- Main beam of a travelling bridge that carries two vertical lifting rams.
- Datum: middle of the length, y along the beam, x across, z up from the underside.
- Supports: welded saddle plates below, centred at y = ±1,800 and reaching ±1,929.
- Rams: carriers welded to the +x side at y = ±850, with flat backs that overlap it from the underside to z = 248. The rams hang 250 mm from the beam's middle and weigh 520 kg together with carriers, tool and payload.
- Terminal box below: M6 screws at x = -2 and 88, y = -1,535 and -1,265. Earth screw M6 at (-85, -1,400).
- Sag under the rams at most 0.5 mm.
- 12 a year.

The load hangs beside the beam, so it twists as well as bends. A closed section handles both. A 254 mm square tube with 7.94 mm wall has I = 75 million mm⁴; two loads of 2.55 kN, 950 mm in from the supports, bend it 0.23 mm. The twist of 0.64 kN m towards each end causes less than 1 MPa of shear.

Its height also suits the carriers: between the 24 mm corners, 206 mm of flat side lies against their backs.

The tube is S235 stock, sawn to 3,850 mm. Its ends stop 4 mm inside the saddles' outer edges.

Five M6 threads in the underside hold the terminal box and the earth screw. The wall gives each 7.9 mm, or 1.3 diameters, so nothing has to be reached from inside.

The part in CadQuery (millimetres):

```python
"""Bridge tube. The origin lies at mid-height, so the underside is at z = -127."""

import cadquery as cq


def mirrored(*points):
    """The points and their mirror images about both axes."""
    return sorted({(i * x, j * y) for x, y in points for i in (-1, 1) for j in (-1, 1)})


T8 = 7.94
COLUMN_TUBE = (254, 254, T8, 24)  # width, height, wall, corner radius
BRIDGE_TUBE = COLUMN_TUBE
HALF = COLUMN_TUBE[0] / 2
BRIDGE_L = 3850
DUCT_X = 43
TERMINAL_Y = -1400
TERMINAL_SCREWS = mirrored((45, 135))
BRIDGE_EARTH = (-85, TERMINAL_Y)


def around(centres, points):
    return [(a + x, b + y) for a, b in centres for x, y in points]


def rounded_bar(w, h, r):
    return cq.Workplane("XY").box(w, BRIDGE_L, h).edges("|Y").fillet(r)


def make_bridge_tube():
    w, h, wall, r = BRIDGE_TUBE
    inside = rounded_bar(w - 2 * wall, h - 2 * wall, r - wall)
    holes = (
        cq.Workplane("XY", origin=(0, 0, -HALF))
        .pushPoints(around([(DUCT_X, TERMINAL_Y)], TERMINAL_SCREWS) + [BRIDGE_EARTH])
        .circle(6 / 2)
        .extrude(2 * wall)
    )
    return rounded_bar(w, h, r).cut(inside).cut(holes)


result = make_bridge_tube()
```
